The pilot's camera of a drone hangs under a flat plate at the nose and looks forward. It is a box 25 mm wide, 25 high and 22 deep, weighs 18 g and has an M2 thread in the middle of each side. Its centre belongs 20 mm below the plate. The plate has two 3.2 mm holes, one behind the other and 10 mm apart, on the camera's centreline; the screws that come through them reach 6.5 mm below the plate. The only loads are vibration and an occasional knock in grass. The camera must come off without disturbing the plate. Output is 300 a year.

A U of sheet holds the camera by both sides and leaves front and back open. It is laser-cut from 1.5 mm 5052-H32, which takes a tight bend without cracking, then bent twice and anodised.

The inside is 25 mm wide, the camera's own width, so the two M2 screws clamp without bending the sides. Their 2.2 holes are 20 mm below the top, which leaves 1 mm between the camera and the ends of the mounting screws. The sides run on 10 mm past the holes, and their lower corners are rounded to 4 mm so that they don't catch.

The bracket is 20 mm deep, enough for the two M3 holes 10 mm apart; two screws in line keep it from turning.

The part in OpenSCAD (millimetres):

```openscad
// Camera bracket.

$fn = 96;

CLEAR_2 = 2.2;
CLEAR_3 = 3.2;
CAMERA_W = 25;
CAMERA_DROP = 20;
BRACKET_T = 1.5;
BRACKET_LENGTH = 20;
BRACKET_SCREW_Y = 5;
BRACKET_R = 4;

outer = CAMERA_W + 2 * BRACKET_T;
height = CAMERA_DROP + BRACKET_LENGTH / 2;
eps = 0.01;

// A quarter of a circle, counterclockwise from an angle.
function quarter(x, y, r, start) =
    [for (i = [0 : $fn / 4])
        let (a = start + i * 360 / $fn)
        [x + r * cos(a), y + r * sin(a)]];

// An upright outline with two rounded top corners, from bottom right to bottom left.
function arch(width, bottom, top, r) = concat(
    [[width / 2, bottom]],
    quarter(width / 2 - r, top - r, r, 0),
    quarter(r - width / 2, top - r, r, 90),
    [[-width / 2, bottom]]
);

function reversed(points) = [for (i = [len(points) - 1 : -1 : 0]) points[i]];

// The U of the bracket, seen from the front.
module front() {
    polygon(concat(
        arch(outer, -height - eps, 0, 2 * BRACKET_T),
        reversed(arch(CAMERA_W, -height - eps, -BRACKET_T, BRACKET_T))
    ));
}

// The legs, seen from the side, with rounded ends.
module side() {
    rotate(180)
        polygon(arch(BRACKET_LENGTH, -eps, height, BRACKET_R));
}

module bracket() {
    difference() {
        intersection() {
            rotate([90, 0, 0])
                linear_extrude(height = BRACKET_LENGTH + 2 * eps, center = true)
                    front();
            rotate([90, 0, 90])
                linear_extrude(height = outer + 2 * eps, center = true)
                    side();
        }
        translate([0, 0, -CAMERA_DROP])
            rotate([0, 90, 0])
                cylinder(d = CLEAR_2, h = outer + 2 * eps, center = true);
        for (y = [-BRACKET_SCREW_Y, BRACKET_SCREW_Y])
            translate([0, y, -BRACKET_T - eps])
                cylinder(d = CLEAR_3, h = BRACKET_T + 2 * eps);
    }
}

bracket();
```
